- Ties two levers together so that they rock as one, 15 degrees, inside a wooden bird.
- Turns on a fixed steel pin, 3 mm in diameter.
- Fits between two wooden floors, each 16 from the middle plane; their spacing varies by 0.4 either way with humidity.
- Lever A: 2 thick, inner face 12.4 from the middle plane. A rod and a link pull it with up to 8 N each, both at 9.6 from the axis.
- Lever B: 2 thick, centred on the middle plane. A link loads it with up to 5 N at 12.
- Both levers have 10 mm bosses; their seats are cut to suit. Their angle to each other must repeat from bird to bird.
- Oiled now and then through an opening. 200 a year.

Lever A is pulled far off centre, so a short hub would cock on its pin. I let the hub fill the space: 31 long, with 0.5 left at each end for the wood. It is reamed 3.05 right through.

Bright 6 mm brass C360 bar needs no turning outside, only facing and reaming. The wall is 1.5, and 1 under the flats. The torque between the levers is just 5 × 12 = 60 N mm.

Two flats, 0.5 deep and facing the same way, set the angle. One runs in from the far end and stops at 12.4. The other runs from the near end to 1 mm past the middle. Each lever slides on from its own end until its flatted seat meets the full round, so the flats also fix both places along the hub, and soldering needs no spacer.

The model, in CadQuery:

```python
"""Rocker hub."""

import cadquery as cq

PLAY = 0.05  # of the bore over its pin
WOOD_PLAY = 0.5  # where wood moves with the seasons
FLAT = 0.5  # depth of a driving flat
LEAD_IN = 0.3
LEVER_T = 2
CHEEK_Y = 16  # from the middle plane to each wooden floor
SHAFT_D = 6
LEVER_Y = 12.4  # from the middle plane to the inner face of lever A
PIN_D = 3
HUB_FLATS = [(SHAFT_D, -LEVER_Y, -CHEEK_Y), (SHAFT_D, -LEVER_T / 2, CHEEK_Y)]

bore = PIN_D + PLAY

piece = (
    cq.Workplane("XY")
    .cylinder(2 * (CHEEK_Y - WOOD_PLAY), SHAFT_D / 2)
    .edges("%CIRCLE")
    .chamfer(LEAD_IN)
    .faces(">Z")
    .workplane()
    .hole(bore)
)
for d, a, b in HUB_FLATS:
    piece = piece.cut(cq.Workplane("XY").box(d, d, abs(b - a)).translate((0, d - FLAT, (a + b) / 2)))

result = piece
```
